On a warehouse robot, this frame holds up the front end of a tote shelf over a steel deck. Heights count from the deck's top, lengths forward from the rack's middle. The deck ends at 223 mm; M6 screws enter it at x ±320, 170 and 208 mm forward, and side rails fill the space up to 140. The shelf, 754 mm wide, ends at 370 mm with its top 446 mm up, and has four M6 holes at x ±108 and ±324, 430 mm up. Totes must not slide off its end. A 22 mm stop button faces forward at x 320, 386 mm up, and its lead dives at x 343, 160 mm forward. Take 490 N from the shelf and a 100 N push along the robot at its height; 200 a year.

The shelf ends 147 mm beyond the deck, so the legs lean: they rise 240 mm at 30 degrees, then the frame stands upright against the shelf's end. One plate with two bend lines across both legs makes feet, legs and front in one piece.

Each leg takes 245 N at 152 mm from the deck's edge, or 37 N m, and half of the push, 50 N x 430 mm = 21.5 N m. In a leg 62 mm wide and 5 mm thick that is 227 N/mm². S235 would be at its limit, so the frame is S355.

The top edge stands 52 mm above the shelf, as a lip for the totes. A 16 mm hole at x 343, in the foot on the button's side, lets the lead through. The front also has a long slot and a bell-shaped cut-out. Edges are broken by 0.3 mm for hands.

The model, in build123d:

```python
"""Front frame. Its origin lies on the deck, in the middle of the rack."""

from math import radians, tan
from build123d import *

EDGE_BREAK = 0.3                # on the sheets that a hand meets: brushed on both faces before bending and coating
Z_TOP = 292
BUTTON_HOLE = 22.3              # IEC 60947-5-1 panel hole
DECK_T = 8
Z_DECK = Z_TOP + DECK_T
RACK_T = 5
RACK_R = 6
SHELF_L = 740
SHELF_SCREW_PITCH, Z_SHELF_SCREW = 216, 730
Z_FRAME, Z_ARCH, Z_KNEE, LEAN = 798, 627, 540, 30
FRAME_HALF, KNEE_HALF, ARCH_HALF, FRAME_CORNER = 380, 369, 308, 45
RAIL_X, RAIL_L = (296, 358), 280
FRAME_SLOT_X, FRAME_SLOT_Z = (-272, 120), (667, 710)
Z_BELL, BELL = 755, (40, 32)
RACK_BUTTON = (320, 686)
RACK_SCREW_X = 320
FOOT_SCREWS = (170, 208)
GROMMET_X = 343
GROMMET_Y = 160
GROMMET_HOLE = 16
CLEAR = {3: 3.4, 4: 4.5, 5: 5.5, 6: 6.6, 8: 9, 10: 11}
UP = (0, 0, 1)
FRONT = (0, -1, 0)
BACK = (0, 1, 0)
STANDING = (Align.CENTER, Align.CENTER, Align.MIN)
CUT = Mode.SUBTRACT


def pegs(points, along, d, length, mode=Mode.ADD):
    with Locations(*[Plane(origin=p, z_dir=along) for p in points]):
        Cylinder(d / 2, length, align=STANDING, mode=mode)


def holes(points, along, d, depth):
    pegs(points, along, d, depth, CUT)


def pair(x, *rest):
    return [(x, *rest), (-x, *rest)]


def outline(points, plane=Plane.XY):
    """A polygon; a third number rounds that corner."""
    with BuildSketch(plane) as sketch:
        with BuildLine():
            Polyline(*[p[:2] for p in points], close=True)
        make_face()
        for x, y, radius in [p for p in points if len(p) == 3]:
            fillet(sketch.vertices().sort_by_distance((x, y, 0))[0], radius)
    return sketch.sketch


def both_halves(points):
    """The right half of an outline, and its mirror image."""
    return [*points, *[(-p[0], *p[1:]) for p in reversed(points)]]


def folded(points, t, radius, plane=Plane.XY):
    """The section of a folded sheet: one face follows the points, and the metal lies to their left."""
    points = [Vector(p) for p in points]
    ways = [(b - a).normalized() for a, b in zip(points, points[1:])]
    near, far = [], []
    for k, p in enumerate(points):
        before, after = ways[max(k - 1, 0)], ways[min(k, len(ways) - 1)]
        q = p + Vector(UP).cross(before + after) * (t / (1 + before.dot(after)))
        turn = before.cross(after).Z
        radii = [[], []] if abs(turn) < 1e-6 else [[radius + t], [radius]] if turn > 0 else [[radius], [radius + t]]
        near.append((p.X, p.Y, *radii[0]))
        far.append((q.X, q.Y, *radii[1]))
    return outline(near + far[::-1], plane)


def break_edges(sheet, size):
    """Chamfers outline and cut-outs on both faces of a sheet; size 0 leaves them as the laser cuts them."""
    if not size:
        return
    edges = {face: set(face.edges()) for face in sheet.faces()}
    skins, rim = list(sheet.faces().sort_by(SortBy.AREA)[-2:]), set()
    for face in skins:          # each skin runs on through its bends
        for edge in edges[face]:
            beside = next(other for other in edges if edge in edges[other] and other != face)
            if face.normal_at(edge @ 0.5).get_angle(beside.normal_at(edge @ 0.5)) > 1:
                rim.add(edge)
            elif beside not in skins:
                skins.append(beside)
    chamfer([edge for edge in sheet.edges() if edge in rim and not edge.is_closed], size)


FRAME_Y = SHELF_L / 2 + RACK_T                              # outer face, from the middle of the rack
HEEL_Y = FRAME_Y - (Z_KNEE - Z_DECK) * tan(radians(LEAN))
edge = EDGE_BREAK

top, arch, knee, ankle = Z_FRAME - Z_DECK, Z_ARCH - Z_DECK, Z_KNEE - Z_DECK, 16
face = both_halves([(ARCH_HALF, arch, FRAME_CORNER), (ARCH_HALF, knee - 8), (RAIL_X[0], ankle), (RAIL_X[0], 0),
                    (RAIL_X[1], 0), (RAIL_X[1], ankle), (KNEE_HALF, knee + 8), (FRAME_HALF, top, FRAME_CORNER)])
bell, (bell_w, bell_h) = Z_BELL - Z_DECK, BELL
with BuildPart() as frame:
    extrude(folded([(-FRAME_Y, top), (-FRAME_Y, knee), (-HEEL_Y, 0), (-RAIL_L / 2, 0)], RACK_T, RACK_R, Plane.YZ), FRAME_HALF, both=True)
    extrude(outline(face, Plane.XZ), FRAME_Y, dir=FRONT, mode=Mode.INTERSECT)
    front = Plane.XZ.offset(FRAME_Y)
    extrude(outline([(FRAME_SLOT_X[i], FRAME_SLOT_Z[j] - Z_DECK, 6) for i, j in ((0, 0), (1, 0), (1, 1), (0, 1))], front), RACK_T, dir=BACK, mode=CUT)
    extrude(outline(both_halves([(bell_w / 2, bell), (bell_w / 2, bell + 4), (10, bell + 6, 6), (5, bell + bell_h, 5)]), front), RACK_T, dir=BACK, mode=CUT)
    holes([((k - 1.5) * SHELF_SCREW_PITCH, -FRAME_Y, Z_SHELF_SCREW - Z_DECK) for k in range(4)], BACK, CLEAR[6], RACK_T)
    holes([(RACK_BUTTON[0], -FRAME_Y, RACK_BUTTON[1] - Z_DECK)], BACK, BUTTON_HOLE, RACK_T)
    holes([p for y in FOOT_SCREWS for p in pair(RACK_SCREW_X, -y)], UP, CLEAR[6], RACK_T)
    holes([(GROMMET_X, -GROMMET_Y)], UP, GROMMET_HOLE, RACK_T)
    break_edges(frame, edge)

result = frame.part
```
